Where a 12.7 mm water tube leaves a vacuum vessel, an O-ring of 12.3 × 3.53 mm seals on the tube inside a steel boss. This part keeps the O-ring in its bore and holds the tube central in it. The bore is 18.2 mm wide and 10 mm deep from the boss's end face. A nut with a 22.5 mm inner room and a 14 mm exit hole presses the part against that face. The tube tilts by up to 0.4° as the pump heats, and it must not bind. There are two glands a pump, so 120 pieces a year.

The seal works by radial squeeze, so this part should retain the O-ring without crushing it. I turn it from free-cutting brass, which is gentler on the tube than steel.

A nose 18 mm in diameter enters the seal bore with 0.1 mm a side. It is 5.5 mm long and leaves 4.5 mm for a 3.53 mm cord, so the ring has room to spread.

A 21 mm collar, 5 mm thick, stops on the boss's end face. However hard the nut is pulled, the seal space stays the same. The collar passes into the nut's 22.5 mm room and covers its 14 mm hole.

The bore is 13 mm, 0.15 mm a side round the tube. Over the part's 10.5 mm length a 0.4° tilt takes only 0.07 mm, so the tube stays free.

The model, in CadQuery:

```python
"""Follower."""

import cadquery as cq

SEAL_BORE = 18.2
FOLLOWER_NOSE = 5.5
FOLLOWER_COLLAR = 5
FOLLOWER_BORE = 13  # centres the tube in its O-ring

result = (
    cq.Workplane("XY")
    .circle(10.5)
    .circle(FOLLOWER_BORE / 2)
    .extrude(FOLLOWER_COLLAR)
    .union(
        cq.Workplane("XY")
        .circle(SEAL_BORE / 2 - 0.1)
        .circle(FOLLOWER_BORE / 2)
        .extrude(-FOLLOWER_NOSE)
    )
)
```
